The liquid tank of a spraying drone hangs on four load cells, which weigh it. Each cell ends in a rod end with a ball; this piece joins that ball to the frame above.

Datum: the frame's flat underside, at the hole's centre.
- From above, an M8 screw reaches 9.5 to 10 mm below the frame.
- Rod end: ball centre 25 below the frame, ball 12 wide with an 8 mm bore, eye 24 across and 9 wide. It must be able to tilt a little, so that the cell is pulled straight.
- An M8 × 35 socket-head screw goes through the ball, level. There is no room for a spanner on its far side.
- Load: 570 N downward, at the rear cells in a 2 g landing.
- Spray and washing water.
- 800 a year.

The load is small: 570 N on the thinner cheek alone, with 104 mm² beside its hole, would be 5.5 MPa. Threads and room for the eye set the sizes instead.

I mill it from a 20 × 35 block of 6061-T6, 35 mm high. The slot is 12 wide, so the cheeks grip the ball's faces while the narrower eye keeps 1.5 mm on each side to tilt. It ends 13 mm above the ball's centre, 1 mm clear of the eye. That leaves a 12 mm roof, tapped right through, which takes all the thread that the frame's screw offers.

With no spanner on the far side, the cross screw needs its thread in the piece itself. So the cheeks differ: 9 mm with an 8.4 mm clearance hole, and 14 mm tapped M8.

The model, in FreeCAD:

```python
"""Clevis."""

import FreeCAD as App
import Part
from FreeCAD import Vector

RAIL_HOLE = 8.4
EYE_D = 24
EYE_BALL = 12
CLEVIS_DROP, CLEVIS_W, CLEVIS_CHEEKS = 25, 20, (-15, 20)  # the pin's screw is tapped in the thicker cheek
Y = Vector(0, 1, 0)
Z = Vector(0, 0, 1)

r = CLEVIS_W / 2
bottom = -CLEVIS_DROP - r
clevis = Part.makeBox(CLEVIS_W, CLEVIS_CHEEKS[1] - CLEVIS_CHEEKS[0], -bottom, Vector(-r, CLEVIS_CHEEKS[0], bottom))
corners = [
    e for e in clevis.Edges
    if abs(e.CenterOfMass.z - bottom) < 0.01 and abs(e.CenterOfMass.x) > r - 0.01
]
clevis = clevis.makeFillet(6, corners)

# A gap between two cheeks that opens down, and the pin's hole across it.
reach = EYE_D / 2 + 1
gap = Part.makeBox(
    2 * CLEVIS_W, EYE_BALL, CLEVIS_W + reach,
    Vector(-CLEVIS_W, -EYE_BALL / 2, -CLEVIS_DROP - CLEVIS_W),
)
clevis_pin = Vector(0, CLEVIS_CHEEKS[0], -CLEVIS_DROP)
clevis = clevis.cut(gap)
clevis = clevis.cut(Part.makeCylinder(8 / 2, CLEVIS_CHEEKS[1] - CLEVIS_CHEEKS[0], clevis_pin, Y))
clevis = clevis.cut(Part.makeCylinder(RAIL_HOLE / 2, -CLEVIS_CHEEKS[0], clevis_pin, Y))

clevis = clevis.cut(Part.makeCylinder(8 / 2, CLEVIS_DROP - EYE_D / 2, Vector(0, 0, 0), -Z))

result = clevis.removeSplitter()
Part.show(result)
```
